The shaft carries everything that turns in a servo motor, at up to 4000 rpm. Stations count rearward from the flange face. Ahead of it stands a 19 k6 × 40 end with a 6 × 32 key and an M6 centre thread.

- Lip seal for a 25 shaft: 8 to 15.
- Locating bearing, bore 25: 17 to 32.
- Brake hub, bore 30, 8 mm key: 46 to 74.5, with 0.5 of travel for setting.
- Core, bore 32.1, 6 mm key: 90 to 140, between 4 mm rings of bore 32, shrunk on.
- Floating bearing, bore 17: 152 to 164.
- Sensor rotor, bore 12.7: 171 to 192, clamped by an M5 screw.

The shaft end takes 530 N across its middle, 170 N inward and 13 Nm; the brake holds 12 Nm. 3,000 a year.

Fits rule this shaft, not strength. The bearings react at 24.5 and 158, and the worst bending is 530 N × 20 mm on the 18.4 mm relief behind the shaft end: 17 MPa. C45 is ample, and can be hardened where the seal runs.

It is turned from bar, one end at a time. The steps rise from both ends to a 36 mm collar at 75 to 86, so brake and front bearing go on from the front, core and rear bearing from behind. The collar stops the front ring. The ring seat is 32.06, which grips the rings and lets the core slide on.

The seal's track is 24.9, so the bearing passes it without scratching. A 30 mm shoulder and a circlip groove hold that bearing. Reliefs at the ground shoulders let the wheel run out.

All three keyways lie on one line and are milled in one setting. The tail ends at 191, 1 mm short of the sensor's rotor, so the screw clamps the rotor and not the shaft.

The part in build123d (millimetres):

```python
"""Shaft."""

from functools import cache
from math import radians, tan
from build123d import *

HOUSING_AT = 50
HOUSING_L = 117
REAR_AT = HOUSING_AT + HOUSING_L
LEAD_IN = 0.5
CENTRE = {6: 9.6, 5: 8.1}  # DIN 332: mouth of the 60 degree cone
PITCH = {3: 0.5, 4: 0.7, 5: 0.8, 6: 1.0}
WEB_T = 4
DRAFT = 1  # degrees: lean's default angle; the shaft itself has no draft
FRONT_BEARING, FRONT_BEARING_AT = (25, 52, 15, 33.6, 34.1), 17  # 6205, locating
REAR_BEARING = (17, 40, 12, 24.4, 24.9)
REAR_BEARING_AT = 152
BEARING_END = FRONT_BEARING_AT + FRONT_BEARING[2]
SHEET_T, SHEETS, STACK_AT = 0.5, 100, 90
STACK = SHEET_T * SHEETS
CORE_KEY = (6, 6, 45, 3.5)
RING_BORE = 32
RING_T = 4
PRESS = 0.06
CORE_SEAT = RING_BORE + PRESS  # the rings are shrunk on it; the packs slide on, and are bonded
BRAKE_END = 66.5
BRAKE_BOSS = (46, 8)
HUB_TRAVEL = 0.5
BRAKE_KEY, BRAKE_KEY_AT = (8, 7, 22, 4), 60  # DIN 6885 A: width, height, length, depth in the shaft
RESOLVER_AT = REAR_AT + WEB_T
RESOLVER_BORE = 12.7
RESOLVER_ROTOR_L = 21
END_D, END_L, END_THREAD = 19, 40, 16
KEY = (6, 6, 32, 3.5)
KEY_AT = -20.5
BRAKE_SEAT, COLLAR_D, SHOULDER_D, TAIL_THREAD = 30, 36, 22, 12
COLLAR_AT, COLLAR_END, CORE_END = BRAKE_END + BRAKE_BOSS[1] + HUB_TRAVEL, STACK_AT - RING_T, STACK_AT + STACK + RING_T + 2
TAIL_AT = RESOLVER_AT + RESOLVER_ROTOR_L - 1
BEARING_CLIP = (23.9, 1.2, 3, 4.4, FRONT_BEARING_AT - 0.05)  # DIN 471: groove, thickness, back, lugs, station
K_FIT, SLIP, UNDERCUT = 0.01, 0.02, (0.6, 1.6)  # bearing seats and shaft end; hubs that slide on; reliefs at ground shoulders
KEY_GRIP = 0.02  # keyways are P9
TRACK_D, EDGE = 24.9, (LEAD_IN, LEAD_IN)  # the seal's track, 25 h11: the bearing passes it without touching
FRONT_SEAT = FRONT_BEARING[0] + K_FIT
SHAFT_STEPS = [  # diameter, from, to, ground, depth and length of the lead-in
    (END_D + K_FIT, -END_L, 0, True, EDGE), (TRACK_D, 0, FRONT_BEARING_AT, True, (0.8, 1.4)),
    (FRONT_SEAT, FRONT_BEARING_AT, BEARING_END, True, ((FRONT_SEAT - TRACK_D) / 2, 1)), (BRAKE_SEAT - SLIP, BEARING_END, COLLAR_AT, False, EDGE),
    (COLLAR_D, COLLAR_AT, COLLAR_END, False, EDGE), (CORE_SEAT, COLLAR_END, CORE_END, False, EDGE), (SHOULDER_D, CORE_END, REAR_BEARING_AT, False, EDGE),
    (REAR_BEARING[0] + K_FIT, REAR_BEARING_AT, RESOLVER_AT, True, EDGE), (RESOLVER_BORE - SLIP, RESOLVER_AT, TAIL_AT, False, EDGE)]
KEYWAYS = [(KEY, END_D, KEY_AT), (BRAKE_KEY, BRAKE_SEAT, BRAKE_KEY_AT), (CORE_KEY, CORE_SEAT, STACK_AT + STACK / 2)]  # key, seat, station of its middle
SHAFT_GROOVES = [  # root, from, to
    (BEARING_CLIP[0], BEARING_CLIP[-1] - BEARING_CLIP[1], BEARING_CLIP[-1] + 0.1),
    *[(d - UNDERCUT[0], at - UNDERCUT[1], at) for d, at in ((END_D, 0), (FRONT_BEARING[0], BEARING_END))],
    (REAR_BEARING[0] - UNDERCUT[0], REAR_BEARING_AT, REAR_BEARING_AT + UNDERCUT[1])]


def lean(length, angle=DRAFT):
    return length * tan(radians(angle))


def section(*points):
    """Half a lengthwise section through (r, z); a third number rounds that corner."""
    with BuildSketch() as half:
        with BuildLine():
            Polyline([p[:2] for p in points], close=True)
        make_face()
        for r, z, radius in (p for p in points if len(p) == 3):
            fillet(half.vertices().sort_by_distance((r, z, 0))[0], radius)
    return Plane.XZ * half.sketch


def ring(outside, bore, z0, z1, edge=0):
    """The section of a ring, its edges broken by edge."""
    a, b = bore / 2, outside / 2
    if not edge:
        return section((a, z0), (b, z0), (b, z1), (a, z1))
    return section((a + edge, z0), (b - edge, z0), (b, z0 + edge), (b, z1 - edge), (b - edge, z1), (a + edge, z1), (a, z1 - edge), (a, z0 + edge))


def tap_depth(size, thread):
    return thread + 3 * PITCH[size]


@cache
def blind_hole(d, depth, thread=0):
    """A drilled hole down from z = 0, with its point; with thread, tapped to size d that deep."""
    core = (d - PITCH[d]) / 2 if thread else d / 2
    mouth = [(d / 2, 0), (d / 2, -thread), (core, -thread)] if thread else [(core, 0)]
    with BuildPart() as hole:
        revolve(section((0, 0), *mouth, (core, -depth), (0, -depth - lean(core, 20))), Axis.Z)
    return hole.part


def tapped(size, thread):
    return blind_hole(size, tap_depth(size, thread), thread)


def facing_front(z):
    return Plane((0, 0, z), (1, 0, 0), (0, 0, -1))


def shaft_outline(stock=0.0):
    """The shaft's steps with their chamfers, from the drive end to the tail; stock stays on the seats that are ground."""
    points = []
    for d, z0, z1, ground, (depth, length) in SHAFT_STEPS:
        extra = stock * ground
        r, depth, length = d / 2 + extra, depth + extra * (depth == length), length + extra * (depth == length)
        points += [(r - depth, z0), (r, z0 + length)] if z0 < COLLAR_END else [(r, z0)]
        points += [(r, z1 - length), (r - depth, z1)] if z1 >= COLLAR_END else [(r, z1)]
    return list(dict.fromkeys((round(r, 3), round(z, 3)) for r, z in points))


with BuildPart() as shaft:
    revolve(section((0, -END_L), *shaft_outline(), (0, TAIL_AT)), Axis.Z)
    for root, z0, z1 in SHAFT_GROOVES:
        revolve(ring(COLLAR_D, root, z0, z1), Axis.Z, mode=Mode.SUBTRACT)
    for end, size, thread in ((facing_front(-END_L), 6, END_THREAD), (Plane.XY.offset(TAIL_AT), 5, TAIL_THREAD)):
        with Locations(end):
            add(tapped(size, thread), mode=Mode.SUBTRACT)
            CounterSinkHole(1, CENTRE[size] / 2, thread, 60)
    for (width, _, length, depth), d, at in KEYWAYS:
        with BuildSketch(Plane((d / 2 - depth, 0, at), (0, 0, 1), (1, 0, 0))):
            SlotOverall(length - KEY_GRIP, width - KEY_GRIP)
        extrude(amount=depth + 1, mode=Mode.SUBTRACT)

result = shaft.part
```
